Round the foot of a robot lies a flat tray in which a jointed cable carrier rests. The tray needs an outer rim, so that the carrier can't creep over the edge as the robot turns.

Datum: the robot's upright axis, on top of the tray's floor.
- The floor is 3 mm mild steel, 1,100 mm in diameter.
- The carrier is 70 mm thick, and its middle lies at a radius of 501 mm.
- When the robot leans right forward its arm passes above the rim, and nothing may be higher than 135 mm there.
- The carrier only leans on the rim, with a few tens of newtons. Its links must not catch on edges.
- Quantity: 3 a year. Indoors, painted.

A rolled strip welded to the floor gives a smooth rim with a single joint. It is 3 mm S235 like the floor, laser-cut and rolled to an outer radius of 550 mm, flush with the floor's edge.

The carrier's outside lies at 501 + 35 = 536 mm and the rim's inside at 547 mm, so 11 mm remain for the links to wander. At 120 mm the rim stands 50 mm above the carrier, enough to hold a link that climbs, and stays 15 mm below the limit for the arm.

The ring is closed to a gap of about 1 mm, which the weld fills. As a hoop it is stiff enough without a folded edge.

CAD program (CadQuery, mm):

```python
"""Tray outer wall."""

import math
import cadquery as cq

TRAY_T = 3
TRAY_WALLS = {"outer": (550, 120), "middle": (455, 120), "inner": (353, 95)}


def polar(r, angle):
    return r * math.cos(math.radians(angle)), r * math.sin(math.radians(angle))


def sector(r0, r1, a0, a1):
    return (
        cq.Workplane("XY")
        .moveTo(*polar(r1, a0))
        .threePointArc(polar(r1, (a0 + a1) / 2), polar(r1, a1))
        .lineTo(*polar(r0, a1))
        .threePointArc(polar(r0, (a0 + a1) / 2), polar(r0, a0))
        .close()
    )


def make_hoop(radius, high, span=359.9):
    """A rolled strip of this outer radius and height; its span in degrees leaves a gap for the weld."""
    return sector(radius - TRAY_T, radius, 0, span).extrude(high)


result = make_hoop(*TRAY_WALLS["outer"])
```
